A charging dock shows its state by a small light on its top, but the lamp sits on a circuit board deep inside. Bring the light up.

- The board's top face is the datum. An LED sits on it, straight below the opening; leave at least 2 mm free above the board.
- The dock's cap is 2 mm thick, with its underside 76.4 mm and its top 78.4 mm above the board.
- The opening in the cap is a slot with round ends, 6 mm long and 2 mm wide.
- The light should end level with the cap's top, and a finger must not push the part down into the dock.
- Indoor use, no load but a fingertip.
- 60,000 a year.

Clear polycarbonate carries the light over this length and does not crack under a fingertip. The part is a flat bar, 1.9 mm thick and 75.9 mm long, moulded with polished faces and gated on its side, away from both ends.

It starts 2.5 mm above the board, over the LED, and ends flush with the cap. Over most of its length it is 8 mm wide, to make shoulders. This costs light: the extra width catches about a fifth more, but the shoulders stop 44% of what is in the bar, so the tip gets about a third less than from a bar 4.5 mm wide throughout. About half as much current again through the LED makes up for it. The last 2 mm narrow to 4.5 mm. At that width the square corners still pass the slot's round ends, so the bar needs no rounding of its own.

The shoulders meet the cap's underside and set the height. The bar is bonded to the cap there, which keeps it from being pushed in and lets it come off with the cap.

CAD program (OpenSCAD, mm):

```openscad
// Light pipe. Up is +Y here, and the origin lies at the lower end, 2.5 mm above the board's top face.

$fn = 96;

WALL = 2;
BOARD_T = 1.6;
DOCK_H = 128;
INDICATOR_SIZE = [2, 6];
DOCK_BOARD_Z = 48;

top = DOCK_H - DOCK_BOARD_Z - BOARD_T - 2.5;

module block(width, height) {
    translate([-width / 2, 0])
        square([width, height]);
}

module pipe() {
    linear_extrude(INDICATOR_SIZE[0] - 0.1, center = true) {
        block(INDICATOR_SIZE[1] + 2, top - WALL);
        block(INDICATOR_SIZE[1] - 1.5, top);
    }
}

pipe();
```
